- This is the back half of a toy robot's head. It also limits how far the head turns: 45° each way.
- Datum: neck axis at the deck's top face, y backward, z up, in mm.
- The front half meets it on y = 0. Its spigots, 3.8 across and 1.5 long, stand at x = 0, z = 10.4 and 47, on bosses for 2.3 × 8 tapping screws that need 5 of their length beyond the seam. Screwdrivers come from behind.
- The neck turns in a 17.24 bore through the deck, which is 3.2 thick. A rubber pad presses on it from behind with 4 N.
- Under the deck, down to z = -6.1, the body has two ribs. Their inner faces lie at x = ±11.7 and run backward from y = 3.
- A child may twist with 1 N m against either rib.
- Needed: 100,000 a year.

The twist at the stop is the real load, so the part starts from its lug. A plain finger would meet a rib with its corner. This lug is roof-shaped, and at 45° one flank lies flat along the rib. Contact runs from 3 to 9.5 mm behind the axis, so 1 N m gives 1,000/6.3 = 160 N on about 6.5 × 2.2 mm, or 11 MPa. ABS carries that easily.

The lug grows from the half flange under the deck, in one piece with the neck.

Two 7.4 mm sleeves take the front half's spigots. In each, the screw's head seats 3 mm behind the seam, which leaves 5 mm of an 8 mm screw for the boss. A 4.9 mm well leads the screwdriver in.

Sleeves, wells and armour all run front to back, so a two-plate mould makes the piece with a 1.3 mm skin. Three places stand out so far that the hollows of skull, crest and neck alone would leave them much thicker: the collar at 3.3 mm, the comb on the crown at 3.9 mm, and the corners of the temple bands at about 4.4 mm. They would show sink marks and slow the cooling, so each has a hollow of its own from the seam side. That leaves 1.3 mm there, but 1.6 mm on the collar's underside, and up to 1.8 mm toward the rear end of the comb. The bands run on into ears and nape, so that their hollows open into each other; otherwise webs of 0.5 mm and less would stand between them. Flange and lug keep 2.2 to 2.5 mm, because they take the twist, and the deck hides them.

The model, in build123d:

```python
"""Head rear."""

import functools
import math
from itertools import combinations
from build123d import *

SKIN = 1.3
EDGE = 1.0  # a block's bevel unless another width is given; the head's blocks take 0.6 or none
DRAFT, PIN_DRAFT = 1.0, 0.6
LEAN = math.tan(math.radians(PIN_DRAFT))
FRONT, REAR = -1, 1  # the way along y that a half shell faces
CLEAR_D = 2.6
WELL_D = 4.9
SLEEVE_D = 7.4
SPIGOT_D = 3.8
SPIGOT_H = 1.5
SEAT_H = 3
LEAD = 0.3  # chamfer that leads one piece into another
DECK_T = 3.2
HELMET_Z, CHEEKS_Z = 37.6, 26.5
HELMET = {FRONT: [(21.6, -4), (20.8, 14), (18, 25), (10, 32), (0, 32.8)], REAR: [(21.9, -4), (20.6, 3), (15.5, 13), (8, 18), (0, 18.3)]}
CHEEKS = {FRONT: [(19.6, -4), (18.6, 10), (15.5, 19), (8, 23), (0, 23.5)], REAR: [(19.9, -4), (18.6, 3.5), (14.5, 12), (7, 16.5), (0, 17)]}
SKULL_ROUNDS = (26, 13, 14)
NECK_R, COLLAR_R, COLLAR_H = 12.6, 14.6, 5.5
NECK_STUB_R, NECK_FLANGE_R, NECK_FLANGE_T = 8.5, 11.3, 2.5
NECK_RANGE, NECK_LUG_R, NECK_STOP_X = 45, 15, (11.6, 14)
CREST = {FRONT: [(0, 63.8), (-14, 62.2), (-25, 56), (-32, 47), (-35, 37.5)], REAR: [(0, 63.8), (8, 62.6), (15, 59), (20, 52)]}  # (y, z)
COMB = {FRONT: [(0, 66.4), (-14, 65.4), (-27.5, 61.8)], REAR: [(0, 66.4), (4, 66), (8, 64.8)]}
CREST_X, COMB_X = 9.3, 5.6
EAR = [(25.3, 0, 35.5), (25, 0, 22), (14, 0, 36.5), (14, 0, 17)]
HEAD_BLOCKS = {
    FRONT: {"ear": EAR + [(23, -7, 34), (22.8, -7, 21.5), (15, -8, 33)],
            "cheek": [(22.3, -10, 32.6), (20.3, -20.6, 30.6), (20, -19.5, 20), (22, -10, 20.3), (12, -20.6, 30), (12, -20, 20)]},
    REAR: {"ear": EAR + [(24.2, 12.4, 34.8), (24, 11.2, 24), (12, 20.5, 34.6), (11, 20.5, 24), (11, 15, 17), (5, 20.5, 34.6), (5, 20.5, 24), (5, 15, 17)],
           "fin": [(18.8, 0, 52.3), (9, 0, 58.8), (16.2, 21, 51.2), (3.5, 16.5, 53), (14.8, 18, 43.5), (19, 0, 43), (3.5, 16, 44)]},
}
# The band runs on into ear and nape, so that its room opens into theirs
TEMPLE_BAND = [(22.3, 0, 39), (22.3, 0, 31), (20.3, 10.5, 38.6), (20.3, 10.5, 31), (9, 19, 38.4), (9, 19, 31), (4, 19, 38.4), (4, 19, 31)]
NAPE = [(7.5, 23.2, 31.5), (7.3, 23, 23.4), (7.4, 19, 40), (10, 15, 16), (11.5, 18, 30)]
JAW = [(16, -22, 22), (9, -22, 12.8), (5.3, -22, 7.2), (11, -8, 7), (15, -3, 14), (16, -22, 30)]
CROWN_RIB, CROWN_STEPS = [(7, 59.3), (12.5, 56.8), (16, 53.6), (13, 51), (7, 55)], [(-3.5, 0), (-7, 0.5), (-10.5, 1)]  # (x, z); (y, drop)
HEAD_SCREWS = [((0, 0, 47), 20), ((0, 0, 10.4), 12)]
MASK_Y = -21  # the seat of the mask
MASK_OUTLINE = [(0, 35.4), (6, 37.6), (15, 39), (17.6, 33.8), (15.6, 27.6), (16.8, 24.6), (15.6, 19.6), (8.4, 13.8), (7.4, 9.2), (4.6, 6.6), (0, 6.6)]
MASK_SEAT = MASK_OUTLINE[:3] + [(22, 35.5), (22, 6.3), (0, 6.3)]  # the face is set back under the brow
BROW_H, BROW_PROUD = 2, 0.6


def polar(centre, distance, angle):
    return (centre[0] + distance * math.cos(math.radians(angle)), centre[1] + distance * math.sin(math.radians(angle)))


def both(points):
    """Points of the left side, with their twins on the right."""
    return list(points) + [(-p[0], *p[1:]) for p in points if p[0]]


def symmetric(half):
    """A closed outline from its half at +x."""
    return list(half) + [(-x, v) for x, v in reversed(half) if x]


def dot(a, b):
    return sum(p * q for p, q in zip(a, b))


@functools.cache
def facets(corners, pull, root):
    """Planes (normal, distance) of a block whose facets join the corners, and whose sides run back with draft to its root."""
    pull, rise = Vector(pull), math.sin(math.radians(DRAFT))
    middle = sum(map(Vector, corners), Vector()) / len(corners)
    with BuildPart() as hull:
        ConvexPolyhedron([*corners, middle + pull * (root - 5 - middle.dot(pull))])
    faces = hull.faces().sort_by(SortBy.AREA, reverse=True)
    seen = [f for f in faces if f.normal_at().dot(pull) > 0.6 * rise]
    normals = [f.normal_at() for f in seen]
    rim = [e for f in seen for e in f.edges()]
    for edge in sorted((e for e in rim if rim.count(e) == 1), key=lambda e: -e.length):
        along = edge % 0
        across = pull - along * along.dot(pull)
        if across.length > 4 * rise:
            lean, out = rise / across.length, along.cross(pull).normalized()
            out *= math.copysign(1, out.dot(edge @ 0 - middle))
            normals.append(across.normalized() * lean + out * math.sqrt(1 - lean * lean))
    kept = []
    for n in normals:
        twin = Vector(-n.X, n.Y, n.Z)
        if all(n.get_angle(k) > 5 or (k - twin).length < 1e-6 < (k - n).length for k in kept):
            kept.append(n)
    return [(tuple(n), max(dot(n, c) for c in corners)) for n in kept]


def trimmed(planes):
    """The corners of each plane, as the others trim it."""
    out = []
    for normal, distance in planes:
        plane = Plane(Vector(normal) * distance, z_dir=normal)
        ring = [tuple(plane.origin + plane.x_dir * u + plane.y_dir * v) for u in (-500, 500) for v in (u, -u)]
        for n, d in planes:
            if n is not normal:
                ends, ring = [(p, dot(n, p) - d) for p in ring], []
                for (p, s), (q, t) in zip(ends, ends[1:] + ends[:1]):
                    ring += [p] * (s <= 0)
                    if s * t < 0:
                        ring.append(tuple(a + (b - a) * s / (s - t) for a, b in zip(p, q)))
        out.append([p for p, q in zip(ring, ring[1:] + ring[:1]) if math.dist(p, q) > 1e-6])
    return out


def block(corners, pull, root, wall=0, edge=EDGE):
    """A faceted block with bevelled edges, drawn along pull from the level root; with wall, the room inside it."""
    planes = [(n, d - wall) for n, d in facets(tuple(corners), pull, root)] + [(tuple(-v for v in pull), -root)]
    if edge and not wall:
        for ((n, _), one), ((m, _), other) in combinations(zip(planes[:-1], trimmed(planes)), 2):
            shared = [p for p in one if any(math.dist(p, q) < 1e-5 for q in other)]
            angle = Vector(n).get_angle(Vector(m))
            if len(shared) == 2 and angle > 24 and math.dist(*shared) > 2 * edge:
                bevel = tuple((Vector(n) + Vector(m)).normalized())
                planes.append((bevel, dot(bevel, shared[0]) - edge / 2 * math.tan(math.radians(min(angle, 100) / 2))))
    return Solid(Shell([Face(Wire.make_polygon(ring)) for ring in trimmed(planes) if len(ring) > 2]))


def winding(points):
    """1 for a polygon that runs anticlockwise, else -1."""
    return int(math.copysign(1, sum(p[0] * q[1] - p[1] * q[0] for p, q in zip(points, points[1:] + points[:1]))))


def inset(points, by):
    """A polygon with every side moved inward."""
    turn, out = winding(points), []
    for a, b, c in zip(points[-1:] + points[:-1], points, points[1:] + points[:1]):
        n, m = (Vector(p[1] - q[1], q[0] - p[0]).normalized() * turn for p, q in ((a, b), (b, c)))
        out.append(tuple(Vector(b) + (n + m) * (by / (1 + n.dot(m))))[:2])
    return out


def outline(points, radius=0):
    """A sketch of a polygon, its corners rounded."""
    with BuildSketch() as sketch:
        Polygon(*points[::winding(points)], align=None)
        if radius:
            fillet(sketch.vertices(), radius)
    return sketch.sketch


def prism(points, plane, depth, taper=DRAFT, radius=0):
    """A polygon drawn out from a plane, with draft."""
    with BuildPart() as part:
        with BuildSketch(plane):
            add(outline(points, radius))
        extrude(amount=depth, taper=taper)
    return part.part


def facing(y, way):
    """The plane at y whose normal is the pull of that half; on it, u runs along x or against it, and v is z."""
    return Plane((0, y, 0), x_dir=(-way, 0, 0), z_dir=(0, way, 0))


def turned(profile, at=(0, 0, 0), axis=(0, 0, 1), radius=0, start=None):
    """A profile of (radius, height) turned about an axis, starting toward start."""
    with BuildPart() as part:
        with BuildSketch(Plane.XZ) as sketch:
            Polygon(*profile, align=None)
            if radius:
                fillet(sketch.vertices().filter_by(lambda v: v.X > 0.01), radius)
        revolve(axis=Axis.Z)
    return Plane(at, x_dir=start or Vector(axis).cross(Vector(0.3, 0.5, 0.8)), z_dir=axis).location * part.part


def post(d, at, axis, length, lean=LEAN):
    """A round post or hole that is d across at its tip and widens along the axis."""
    return turned([(0, 0), (d / 2, 0), (d / 2 + length * lean, length), (0, length)], at, axis)


def pair(*shapes):
    """Shapes of the left side, and their mirror images."""
    return [s for shape in shapes for s in (shape, shape.mirror(Plane.YZ))]


def less(shape, *tools):
    return shape.cut(*tools)


def common(shape, *tools):
    return Compound(shape.intersect(Compound(list(tools))).solids())


def slab(x, y, z):
    """A box between limits."""
    return Solid.make_box(abs(x[1] - x[0]), abs(y[1] - y[0]), abs(z[1] - z[0]), Plane((min(x), min(y), min(z))))


def sleeve(at, axis):
    return post(SLEEVE_D, Vector(at) - Vector(axis) * 2, axis, 47)


def well(at, axis, length=45):
    """Through a sleeve: the socket for the spigot, the screw's hole and the well for its head."""
    socket, hole, head = SPIGOT_D / 2 + 0.1, CLEAR_D / 2, WELL_D / 2
    return turned([(0, -3), (socket + LEAD, -3), (socket + LEAD, 0), (socket, LEAD), (socket, SPIGOT_H), (hole, SPIGOT_H), (hole, SEAT_H), (head, SEAT_H),
                   (head + length * LEAN, length), (0, length)], at, axis)


def skull(way, wall=0):
    """Helmet and cheeks of one half of the head."""
    domes = []
    for z, line in ((HELMET_Z, HELMET[way]), (CHEEKS_Z, CHEEKS[way])):
        side = inset([(-r, h) for r, h in reversed(line[:-1])] + line[:-1], wall)[len(line) - 1:]
        with BuildPart() as dome:
            with BuildSketch(Plane.XZ) as sketch:
                Polygon((0, -4 - wall), (side[0][0], -4 - wall), *side[1:], (0, line[-1][1] - wall), align=None)
                for point, radius in zip(side[1:], SKULL_ROUNDS):
                    fillet(sketch.vertices().sort_by_distance((*point, 0))[0], radius - wall)
            revolve(axis=Axis.Z)
        domes.append(Plane((0, 0, z), x_dir=(0, 0, 1 if z == CHEEKS_Z else -1), z_dir=(0, way, 0)).location * dome.part)
    return domes


def ridge(line, way, half, nose, wall=0):
    """A crest along the top of the helmet: its side line drawn across, narrowing toward its end."""
    (y_end, z_end), back, foot = line[-1], -way * (1 + wall), 34 + wall
    top = [(back, line[0][1] - wall + 0.03)] + [(y - wall * y / abs(y_end) * (1 if way == FRONT else 1.1), z - wall * (z - 34) / 29) for y, z in line[1:]]
    heel = [(top[-1][0] + way * 0.4, min(top[-1][1] - 1, 54 if z_end > 60 else 40)), (top[-1][0] - way * min(9, abs(y_end)), foot + 0.5)]
    with BuildPart() as part:
        with BuildSketch(Plane.YZ):
            with BuildLine():
                Spline(top)
                Polyline(top[-1], *heel, (back, foot), top[0])
            make_face()
        extrude(amount=half + 1, both=True)
        plan = [(half - wall, back - way), (half - wall - 0.9, y_end * 0.6), (nose - wall, y_end + way * 2)]
        add(prism(symmetric(plan), Plane.XY.offset(30), 45, 0), mode=Mode.INTERSECT)
    return part.part


def neck(way, wall=0):
    """Neck, collar, and the flanged stub that the body halves trap."""
    under = -DECK_T - 0.4
    foot = under - NECK_FLANGE_T
    profile = [(0, foot - 0.2), (NECK_FLANGE_R, foot + 0.1), (NECK_FLANGE_R, under - 0.1), (NECK_STUB_R, under), (NECK_STUB_R, 0.1), (COLLAR_R, 0.4),
               (COLLAR_R, COLLAR_H - 1), (NECK_R, COLLAR_H), (NECK_R, 15), (0, 15.5)]
    if wall:
        profile = [(0, foot - 0.4), (NECK_STUB_R - wall, foot - 0.2), (NECK_STUB_R - wall, 0.3 + wall), (COLLAR_R - wall, 0.6 + wall),
                   (COLLAR_R - wall, COLLAR_H - 1 - 0.62 * wall), (NECK_R - wall, COLLAR_H - 0.62 * wall),  # an even skin under the collar's bevel
                   (NECK_R - wall, 15), (0, 15.5)]
    return turned(profile, start=(0, -way, 0))


def mask_outline(wall=0, y=MASK_Y, points=MASK_OUTLINE):
    """The mask's outline, drawn forward from y."""
    return prism(inset(symmetric(points), wall), facing(y, FRONT), 20, DRAFT if wall >= 0 else -DRAFT)


def brow():
    """A ridge on the helmet, along the top of the mask's seat."""
    line = [(1, MASK_SEAT[0][1] + 0.4), *MASK_SEAT[1:3], (MASK_SEAT[3][0] + 1, MASK_SEAT[3][1] - 0.5)]
    band = [(x, z + BROW_H) for x, z in line] + [(x, z - 0.5) for x, z in reversed(line)]
    return common(skull(FRONT, -BROW_PROUD)[0], prism(band, facing(2, FRONT), 40, 0.5))


@functools.cache
def head_form(way, wall=0):
    """One half of the head as a solid; with wall, the room in it."""
    pull, root = (0, way, 0), -3 - wall
    left = [block(corners, pull, root, wall, 0.6) for corners in HEAD_BLOCKS[way].values()]
    middle = [ridge(CREST[way], way, CREST_X, 1.8 if way == FRONT else 7.6, wall), block(both(JAW if way == FRONT else NAPE), pull, root, wall, 0.6)]
    middle.append(ridge(COMB[way], way, COMB_X, 4.3, wall))
    if not wall:
        left += [block([(x, y, z - drop) for x, z in CROWN_RIB], pull, root, edge=0) for y, drop in CROWN_STEPS if way == FRONT]
        left.append(brow() if way == FRONT else block(TEMPLE_BAND, pull, root, edge=0))
    elif way == REAR:
        left.append(block(TEMPLE_BAND, pull, root, wall, 0))
    with BuildPart() as form:
        add([*skull(way, wall), neck(way, wall), *middle, *pair(*left)])
        if way == FRONT:
            add(mask_outline(-0.15 - wall, MASK_Y + wall, MASK_SEAT), mode=Mode.SUBTRACT)
    return form.part


def neck_lug():
    """A roof-shaped lug on the flange. At each end of the head's turn one flank lies flat on a rib of the rear shell."""
    root, under = polar((0, 0), NECK_STOP_X[0], NECK_RANGE), -DECK_T - 0.55
    tip = polar(root, math.sqrt(NECK_LUG_R**2 - NECK_STOP_X[0] ** 2), NECK_RANGE + 90)
    return prism(symmetric([(NECK_FLANGE_R - 1, 1), root, tip]), Plane.XY.offset(under - NECK_FLANGE_T + 0.3), NECK_FLANGE_T - 0.3, 0)


back = (0, REAR, 0)
with BuildPart() as head:
    add([head_form(REAR), neck_lug()])
    add([less(head_form(REAR, SKIN), *(sleeve(at, back) for at, _ in HEAD_SCREWS)), slab((-40, 40), (-20, 0), (-20, 80))], mode=Mode.SUBTRACT)
    add([well(at, back) for at, _ in HEAD_SCREWS], mode=Mode.SUBTRACT)

result = head.part
```
